- One link of an endless track for a classroom robot; 164,000 a year, so a mould is affordable.
- Links join to each other by steel pins: shank 1.2 mm, 23.4 mm long, with a 1.33 mm knurl from 0.2 to 1.5 mm under the head. A pin must stay put in one link and turn in the next.
- Pitch under pull: 7.6 mm. Slack in a loop of 41 links: about 1 mm.
- Wheels: two toothed discs, each 2 mm thick, lying 7 to 9 mm either side of the track's middle. 19 teeth, 1.2 mm wide at the tip, 3.1 mm high, with seats for round bars 2.8 mm across. The teeth must also steer the track.
- A wall stands 18.5 mm from the track's middle on one side.
- Pull 4.1 N with the motor stalled; 1.7 N on the floor under each wheel, a quarter of the car's 680 g.
- Carpet, hard floors, grit.

Black PA6 suits this: tough, and it slides on steel without grease. The mould parts at the pin axes, and a slide from each side cores the bores. Ribs and arms have 3° of draft.

The narrow end has barrels 2.8 mm across for the teeth to push on. Beside them are two windows 3.0 mm wide. The arms stand 0.3 mm from the discs and keep the track in line, and bevels on the wheel's side lead in a tooth that arrives off centre.

In the wide end, two hubs of 1.17 mm bore grip the shank with 2.6 % strain. The ears are bored 1.25 mm, so the knurl bites. The narrow end turns freely in 1.4 mm. That play would add 0.1 mm per hinge, or 4.1 mm per loop. I set the free bore 0.075 mm short of the pitch, which leaves 1 mm.

A grouser lies over the wide end and stands 2.7 mm above the pin's axis. The link is 23.6 mm wide.

The model, in CadQuery:

```python
"""Track link."""

import math
import cadquery as cq

PITCH = 7.6
LINK_W = 23.6
BARREL_R = 1.4
LINK_PLAY = 0.2
KNUCKLE_SPLITS = (2, 5.4, 10.2)  # from the middle out, the narrow and the wide end take turns
WEB_T, RIB_W, RIB_H, ARM_DEPTH = 1, 0.8, 1.2, 0.9
V_RIB_WIDE, V_RIB_NARROW = 2.8, 0.7
RIB_DRAFT = 3  # of ribs and arms
ARM_BEVEL, WEB_BEVEL = 0.7, 0.5  # on the wheel's side of the windows: they lead in a tooth that comes 1 off its line
PIP_Y, PIP_D, PIP_H = 3.2, 1.4, 0.3
GROUSER_H, GROUSER_BASE, GROUSER_TIP = 2.7, 2, 1.5
GROUSER_UNDER = BARREL_R + 0.15
GROUSER_NOTCH_X, GROUSER_NOTCH_W, GROUSER_NOTCH_DEPTH, GROUSER_END = 3.2, 1.8, 0.4, 0.9
PIN_D = 1.2
HUB_BORE, EAR_BORE, EAR_MOUTH, FREE_BORE = 1.17, 1.25, 0.15, 1.4
PIN_SLACK = 0.025  # of each hinge's play this much lies on the pulled side, 1 mm in the whole track
FREE_BORE_Y = PITCH - (FREE_BORE - PIN_D) / 2 + PIN_SLACK  # so a pulled link has the pitch of the teeth


def knuckle_spans():
    """x from and to of the wide end's knuckles, and of the narrow end's."""
    inner, middle, outer = KNUCKLE_SPLITS
    gap = LINK_PLAY / 2
    both = lambda a, b: [(a, b), (-b, -a)]
    wide = both(inner + gap, middle - gap) + both(outer + gap, LINK_W / 2)
    narrow = both(middle + gap, outer - gap) + [(gap - inner, inner - gap)]
    return wide, narrow


def pin_seat():
    """Half of the wide end's bore, from the middle along +x: it steps up between hub and ear, and has a lead-in."""
    step, end = sum(KNUCKLE_SPLITS[1:]) / 2, LINK_W / 2
    return (
        cq.Workplane("XY")
        .polyline([(0, 0), (end, 0), (end, EAR_BORE / 2 + EAR_MOUTH), (end - EAR_MOUTH, EAR_BORE / 2), (step, EAR_BORE / 2),
                   (step, HUB_BORE / 2), (0, HUB_BORE / 2)])
        .close()
        .revolve(360, (0, 0, 0), (1, 0, 0))
    )


wide, narrow = knuckle_spans()
(hub_in, hub_out), _, (ear_in, ear_out), _ = wide
(barrel_in, barrel_out), _, (_, nose) = narrow
clear = BARREL_R + LINK_PLAY  # of the neighbours' barrels
web_edge, arm_in = barrel_in + RIB_W, barrel_out - RIB_W


def arm_outline(inside, outside):
    """Outline of the arm at +x, drawn in by so much on the window's side and on the outer side."""
    return [(ear_in + inside, 0), (ear_out - outside, 0), (ear_out - outside, clear), (barrel_out - outside, PITCH - clear),
            (barrel_out - outside, PITCH), (arm_in + inside, PITCH), (arm_in + inside, PITCH - 2 * clear), (ear_in + inside, clear)]


# web
link = (
    cq.Workplane("XY", origin=(0, 0, -WEB_T / 2))
    .polyline([(0, clear), (hub_in, clear), (hub_in, 0), (hub_out, 0), (hub_out, clear), (web_edge, clear),
               (web_edge, PITCH), (barrel_in, PITCH), (barrel_in, PITCH - clear), (nose, PITCH - clear), (nose, PITCH), (0, PITCH)])
    .close()
    .extrude(WEB_T)
)
# its bevels
bevel_cut = (
    cq.Workplane("XZ")
    .polyline([(web_edge - WEB_BEVEL, -WEB_T / 2), (web_edge, -WEB_T / 2), (web_edge, 0)])
    .close()
    .extrude(PITCH, both=True)
)
link = link.cut(bevel_cut).mirror("YZ", union=True)

# ribs beside the windows, and the V
rib_x, rib_y = (barrel_in + web_edge) / 2, (clear + PITCH) / 2
side_ribs = (
    cq.Workplane("XY", origin=(0, 0, WEB_T / 2))
    .pushPoints([(-rib_x, rib_y), (rib_x, rib_y)])
    .rect(RIB_W, PITCH - clear)
    .extrude(RIB_H - WEB_T / 2, taper=RIB_DRAFT)
)
v_half = [(0.6, PITCH - 2.4), (V_RIB_WIDE - RIB_W, clear), (V_RIB_WIDE, clear), (V_RIB_NARROW, PITCH)]
v_rib = (
    cq.Workplane("XY", origin=(0, 0, WEB_T / 2))
    .polyline(v_half + [(-x, y) for x, y in reversed(v_half)])
    .close()
    .extrude(RIB_H - WEB_T / 2, taper=RIB_DRAFT)
)
link = link.union(side_ribs).union(v_rib)

# a pip in the V
pip = cq.Solid.makeCone(PIP_D / 2, PIP_D / 2 - 0.1, PIP_H, pnt=cq.Vector(0, PIP_Y, WEB_T / 2))
link = link.union(cq.Workplane(obj=pip))

# arms, which narrow both ways from the parting
arms = cq.Workplane("XY")
for z, bevel in ((RIB_H, 0), (-ARM_DEPTH, ARM_BEVEL)):
    draft = abs(z) * math.tan(math.radians(RIB_DRAFT))
    arms = arms.union(
        cq.Workplane("XY")
        .polyline(arm_outline(0, 0))
        .close()
        .workplane(offset=z)
        .polyline(arm_outline(max(bevel, draft), draft))
        .close()
        .loft(ruled=True)
    )
link = link.union(arms.mirror("YZ", union=True))

for start, end in narrow:
    link = link.union(cq.Workplane("YZ", origin=(start, 0, 0)).moveTo(PITCH, 0).circle(BARREL_R).extrude(end - start))
for start, end in wide:  # each carries the grouser
    link = link.union(
        cq.Workplane("YZ", origin=(start, 0, 0))
        .circle(BARREL_R)
        .extrude(end - start)
        .moveTo(0, GROUSER_UNDER / 2)
        .rect(GROUSER_BASE, GROUSER_UNDER)
        .extrude(end - start)
    )

grouser = (
    cq.Workplane("YZ")
    .polyline([(-GROUSER_BASE / 2, GROUSER_UNDER), (GROUSER_BASE / 2, GROUSER_UNDER), (GROUSER_TIP / 2, GROUSER_H), (-GROUSER_TIP / 2, GROUSER_H)])
    .close()
    .extrude(LINK_W / 2, both=True)
)
# rounded ends and two notches
notch_top = GROUSER_NOTCH_W / 2
notch_floor = notch_top - GROUSER_NOTCH_DEPTH / math.tan(math.radians(60))
grouser_side = (
    cq.Workplane("XZ")
    .moveTo(0, 0)
    .lineTo(0, GROUSER_H)
    .lineTo(GROUSER_NOTCH_X - notch_top, GROUSER_H)
    .lineTo(GROUSER_NOTCH_X - notch_floor, GROUSER_H - GROUSER_NOTCH_DEPTH)
    .lineTo(GROUSER_NOTCH_X + notch_floor, GROUSER_H - GROUSER_NOTCH_DEPTH)
    .lineTo(GROUSER_NOTCH_X + notch_top, GROUSER_H)
    .lineTo(ear_out - 2 * GROUSER_END, GROUSER_H)
    .tangentArcPoint((ear_out, GROUSER_H - GROUSER_END), relative=False)
    .lineTo(ear_out, 0)
    .close()
    .extrude(GROUSER_BASE, both=True)
    .mirror("YZ", union=True)
)
link = link.union(grouser.intersect(grouser_side))

seat = pin_seat()
link = link.cut(seat).cut(seat.rotate((0, 0, 0), (0, 0, 1), 180))
link = link.cut(cq.Workplane("YZ").moveTo(FREE_BORE_Y, 0).circle(FREE_BORE / 2).extrude(LINK_W, both=True))

result = link
```
